On the robot's turret two slim posts hold up a crossbar with a camera. Each needs a foot that joins it to the 4 mm turret plate.

Take the middle of the post's front face as datum, with y to the rear. The post is aluminium angle, 20 × 20 × 4, and covers x -10 to 10 and y 0 to 20. It is welded to the foot. The turret plate has countersunk holes for M4 screws from below at x ±18, y 31; their nuts sit on top of the foot. A neighbouring bracket stands at y -7, so stay behind that.

In a bump the crossbar pushes each post forward or back with about 10 N, 412 above the turret plate. Two feet are needed a year.

A push of 10 N at 412 is 4.1 N m, and the foot has to pass it from the post to two screws behind it. I use a flat rectangle, 50 × 46, cut by laser from 4 mm 5052-H32, an alloy that welds well to the post.

The worst section runs through the two screw holes. When the post is pushed back, the foot bears on its rear edge and the whole moment bends the plate there, on a width of 50 - 2 × 4.5 = 41: 6 × 4,100 / (41 × 4²) = 37.5 MPa. That is low enough even for metal softened by the weld.

In front the foot reaches 5 past the post. This gives the weld a ledge and leaves 2 to the bracket. At the sides it stands out 15. The 4.5 screw holes sit 10 from the rear edge, and their nuts stay about 7 behind the post, clear of the weld. Corners are rounded at 4.

The model, in CadQuery:

```python
"""Post foot."""

import cadquery as cq

DECK_T = 4
CLEAR = {3: 3.4, 4: 4.5, 5: 5.5, 6: 6.6, 8: 9}  # clearance holes
POST_FOOT = (50, 46)
POST_BOLTS = (36, 31)


def either(middle, apart):
    return middle - apart / 2, middle + apart / 2


foot = (
    cq.Workplane("XY")
    .center(0, POST_FOOT[1] / 2 - 5)
    .rect(*POST_FOOT)
    .extrude(DECK_T)
    .edges("|Z")
    .fillet(4)
)
holes = (
    cq.Workplane("XY")
    .pushPoints([(x, POST_BOLTS[1]) for x in either(0, POST_BOLTS[0])])
    .circle(CLEAR[4] / 2)
    .extrude(DECK_T)
)

result = foot.cut(holes)
```
